Each channel of an eight-channel pipette has a plastic tip holder below and a plastic retainer above, and this part draws them together so that they clamp a rubber seal between their ends. Datum: the lower end of the holder's thread, z up. The holder has an M6 × 0.75 male thread from z = 0 to 6. The retainer has the same thread from z = 6 to 11.4, where a shoulder 6.5 mm across ends it. A moulding gate leaves a small stub on the side of the holder at z = 0.3, and it must not foul.

The channels stand 9 mm apart and mustn't touch. Below z = −0.4 a moving ejector plate passes. The part is in plain sight, is wiped with ethanol and goes through the odd autoclave cycle at 121 °C. That makes eight per pipette, 40,000 a year.

With a 6 mm thread inside and neighbours at 9 mm, there is about 1 mm left for the wall. Metal gives a sound thread in that space, so I turn it from 303 stainless, which cuts freely and stands steam and ethanol.

Bright bar of 7.94 mm (5/16 inch) is used at its full diameter, so the outside needs no turning. It leaves a 0.97 mm wall outside the thread and 1.06 mm to the next channel.

The length is 11.4 mm. The sleeve is screwed up to the retainer's shoulder, and its lower end is then level with the end of the holder's thread, clear of the ejector plate. It is tapped right through, so one setting does both threads.

At the lower end a counterbore 7 mm wide and 1 mm deep clears the gate's stub. With the drill's cone behind it, 4.7 mm of the holder's thread stays engaged, more than six turns. Both outer edges are chamfered by 0.2 mm.

The part in FreeCAD (millimetres):

```python
"""Sleeve."""

import math
import FreeCAD as App
import Part
from FreeCAD import Vector

DRILL_POINT = math.tan(math.radians(90 - 118 / 2))  # slope of a twist drill's cone
SLEEVE_D = 7.938
SLEEVE_L = 11.4
UNION = 6
MOUTH_D, MOUTH_H = 7, 1  # the sleeve's lower mouth clears the vestige of the tip holder's gate


def turned(*points):
    """A profile of (r, z) points, revolved about Z."""
    corners = [Vector(r, 0, z) for r, z in points]
    profile = Part.Face(Part.makePolygon(corners + corners[:1]))
    return profile.revolve(Vector(0, 0, 0), Vector(0, 0, 1), 360)


SLEEVE_THREAD_AT = round(MOUTH_H + (MOUTH_D - UNION) / 2 * DRILL_POINT, 2)

r = SLEEVE_D / 2

result = turned((UNION / 2, SLEEVE_THREAD_AT), (MOUTH_D / 2, MOUTH_H), (MOUTH_D / 2, 0),
                (r - 0.2, 0), (r, 0.2), (r, SLEEVE_L - 0.2), (r - 0.2, SLEEVE_L), (UNION / 2, SLEEVE_L))
Part.show(result)
```
